- Wheel body of a pool cleaner; one design serves both sides, 120,000 a year.
- Datum: the tyre's middle plane on the wheel axis, outward positive.
- Two ball bearings, 28.6 mm outside and 8 mm wide, on a fixed stub. The stub's shoulder is at −19.4 mm; a clip with a 28 mm cap closes the outer bearing at +10 mm. The owner must be able to pry the cap off.
- Drive: a 9-tooth pinion, module 1, from −17.9 to −1.4 mm. With its axis 70.5 mm from the wheel's it must drive the wheel forward at 16.7:1. On the left it also moves in to about 64.6 mm and must then drive it backward at 13.3:1.
- Tyre: bore 159.2 mm, about 24 mm wide, with fifty grooves 2.6 mm wide and 4 mm deep, usable from −7 to +8.6 mm.
- Tooth force 26 N running, 210 N jammed; 100 N on the tyre in handling.
- Pool water and grit.

The two ratios need 150 and 120 teeth, and opposite directions need one gear with inward teeth and one with outward teeth. Both fit in one hub: a ring inside the rim and a second gear standing within it, with the pinion between them. Both open toward the machine, so one core half forms them without slides.

Acetal suits wet, ungreased teeth. The pinion overlaps the ring by 10.5 mm, so a jammed wheel gives about 210/(10.5 × 0.45) = 44 MPa at the ring's tooth root, below acetal's yield. In reverse the same force falls on the second gear, whose teeth are thinner: about 2.1 mm at the root, with the load 2 mm above it. There a jam gives 6 × 210 × 2/(10.5 × 2.1²) = 54 MPa, still below the yield of about 65 MPa, but with little to spare.

Neither sum counts the sharp corners at the teeth's roots as drawn, which take the local peak past yield, and acetal cracks from notches. The mould must round them to 0.3 mm, which still clears the pinion's tips. Even then the peak on the second gear is about 1.6 × 54 = 86 MPa, so repeated jams both ways must be tried on moulded wheels before the tooth is settled.

The disc is 4 mm thick and dished. It joins the rim to a 34 mm boss with a bearing seat at each end. The seats are 0.06 mm under the bearings' size for a press fit, and each has a shoulder. The tyre's middle plane lies between the two bearings, so its load doesn't overhang them.

Fifty ribs on the rim carry torque to the tyre. Three sloping notches round the outer seat let a blade in under the clip's cap.

The model, in CadQuery:

```python
"""Wheel hub."""

import math
import cadquery as cq

DRAFT = 0.65
RIM_R, RIM_IN, RIM_OUT = 80, -11.9, 11.6
RIM_RIBS, RIM_RIB_W, RIM_RIB_H, RIM_RIB_IN, RIM_RIB_OUT = 50, 2.6, 3.6, -7, 8.6
DISC_OUT, DISC_T, DISC_FLAT_R, DISH_R = 15.1, 4, 62, 23
BOSS_R, BOSS_IN = 17, -19.4
BEARING_D = 28.6
BEARING_W = 8
BEARING_AT = (BOSS_IN, 2)
PRY_NOTCHES, PRY_W, PRY_R = 3, 7, 26
WHEEL_MODULE = 1
RING_Z = 150
SUN_Z = 120
SHAFT_SHIFT = 0.3


def lean(depth, angle=DRAFT):
    return abs(depth) * math.tan(math.radians(angle))


def polar(r, angle):
    return r * math.cos(math.radians(angle)), r * math.sin(math.radians(angle))


def polygon_face(corners):
    return cq.Face.makeFromWires(cq.Wire.makePolygon(corners, close=True))


def prism(corners, start, end, draft=DRAFT):
    """The counterclockwise outline at start, narrowing by the draft toward end."""
    low = [cq.Vector(x, y, start) for x, y in corners]
    inset, rise = lean(end - start, draft), cq.Vector(0, 0, end - start)
    high = []
    for before, p, after in zip(low[-1:] + low[:-1], low, low[1:] + low[:1]):
        a, b = (p - before).normalized(), (after - p).normalized()
        high.append(p + rise + cq.Vector(0, 0, 1).cross(a + b) * (inset / (1 + a.dot(b))))
    sides = [polygon_face(quad) for quad in zip(low, low[1:] + low[:1], high[1:] + high[:1], high)]
    return cq.Solid.makeSolid(cq.Shell.makeShell(sides + [polygon_face(low), polygon_face(high)]))


def teeth_corners(module, teeth, shift=0, inset=0, addendum=0.9, dedendum=1.25, thinner=0.1):
    """Involute teeth, the first on +x; the flanks are drawn straight and the roots flat, with sharp corners."""
    pressure, pitch = math.radians(20), module * teeth / 2
    base = pitch * math.cos(pressure)
    tip, root = pitch + module * (addendum + shift) - inset, pitch - module * (dedendum - shift) - inset
    thick = module * (math.pi / 2 + 2 * shift * math.tan(pressure)) - thinner - 2 * inset / math.cos(pressure)

    def half(r):
        roll = math.acos(min(base / r, 1))
        return math.degrees(thick / 2 / pitch + math.tan(pressure) - pressure - math.tan(roll) + roll)

    corners, step = [], 360 / teeth
    for k in range(teeth):
        corners += [polar(r, k * step + way * half(r)) for r, way in ((root, -1), (tip, -1), (tip, 1), (root, 1))]
    return corners


def gear(module, teeth, start, end, draft=0.6, **form):
    """A toothed solid along z, full size at start."""
    return cq.Workplane(obj=prism(teeth_corners(module, teeth, **form), start, end, draft))


def around(body, count):
    """Copies of the body, evenly spaced about z."""
    return cq.Workplane("XY").polarArray(0, 0, 360, count).eachpoint(lambda loc: body.val().moved(loc))


def rim_ribs(end=RIM_RIB_OUT, draft=DRAFT):
    crest, side = RIM_R + RIM_RIB_H, RIM_RIB_W / 2
    rib = (
        cq.Workplane("XY", origin=(0, 0, RIM_RIB_IN))
        .moveTo(RIM_R - 1, -side)
        .lineTo(crest - 1, -side)
        .tangentArcPoint((crest, 1 - side), relative=False)
        .lineTo(crest, side - 1)
        .tangentArcPoint((crest - 1, side), relative=False)
        .lineTo(RIM_R - 1, side)
        .close()
        .extrude(end - RIM_RIB_IN, taper=draft)
    )
    return around(rib, RIM_RIBS)


def rim_face():
    """The rim's outside, from its inner edge to its outer."""
    return [(RIM_R - lean(RIM_RIB_IN - RIM_IN), RIM_IN), (RIM_R, RIM_RIB_IN), (RIM_R - lean(RIM_OUT - RIM_RIB_IN), RIM_OUT)]


def make_wheel_hub():
    """A dished disc with a ring gear in its rim and a second gear within that"""
    floor, seat, sun = DISC_OUT - DISC_T, BEARING_D / 2 - 0.03, WHEEL_MODULE * SUN_Z / 2
    outer_seat, ring_end, inside = BEARING_AT[1] + BEARING_W, RIM_OUT - DISC_T, RIM_R - 2.4
    profile = [
        (seat + 0.5, BOSS_IN), (BOSS_R - 0.2, BOSS_IN), (BOSS_R + 0.1, outer_seat - 2.2), (DISH_R + 1, floor), (DISC_FLAT_R, floor),
        (73.4, ring_end + 0.9), (73.4, ring_end), (inside, ring_end), (inside, RIM_IN), *rim_face(), (DISC_FLAT_R, DISC_OUT),
        (DISH_R, DISC_OUT), (seat + 1.2, outer_seat), (seat, outer_seat - 0.5), (seat, BEARING_AT[1]), (seat - 1, BEARING_AT[1]),
        (seat - 1.25, BOSS_IN + BEARING_W), (seat, BOSS_IN + BEARING_W), (seat, BOSS_IN + 0.5),
    ]
    hub = cq.Workplane("XZ").polyline(profile).close().revolve(360, (0, 0, 0), (0, 1, 0))
    hub = hub.faces(">Z").edges(cq.selectors.RadiusNthSelector(1)).fillet(40)
    hub = hub.faces(">Z").edges(cq.selectors.RadiusNthSelector(0)).fillet(2)

    # Sloping notches lead a blade in under the clip's cap
    slope = [(seat - 1, outer_seat), (seat + 1.5, outer_seat), (PRY_R, DISC_OUT), (PRY_R, DISC_OUT + 1), (seat - 1, DISC_OUT + 1)]
    blade = (
        cq.Workplane("XY", origin=(0, 0, DISC_OUT + 1))
        .center(PRY_R, 0)
        .rect(2 * PRY_R, PRY_W)
        .extrude(outer_seat - 1 - (DISC_OUT + 1), taper=1)
    )
    notch = cq.Workplane("XZ").polyline(slope).close().extrude(PRY_W, both=True).intersect(blade)
    hub = hub.cut(around(notch, PRY_NOTCHES))

    gaps = gear(WHEEL_MODULE, RING_Z, RIM_IN, ring_end, shift=SHAFT_SHIFT, inset=-0.1, addendum=1.3, dedendum=0.95, thinner=-0.3)
    ring = cq.Workplane("XY", origin=(0, 0, RIM_IN)).circle(inside + 0.5).extrude(ring_end - RIM_IN).cut(gaps)

    bore = cq.Workplane("XY", origin=(0, 0, RIM_IN)).circle(sun - 3.8).extrude(floor - RIM_IN, taper=DRAFT)
    teeth = gear(WHEEL_MODULE, SUN_Z, floor, RIM_IN, shift=-SHAFT_SHIFT, inset=-0.1).cut(bore)

    return hub.union(ring).union(teeth).union(rim_ribs())


result = make_wheel_hub()
```
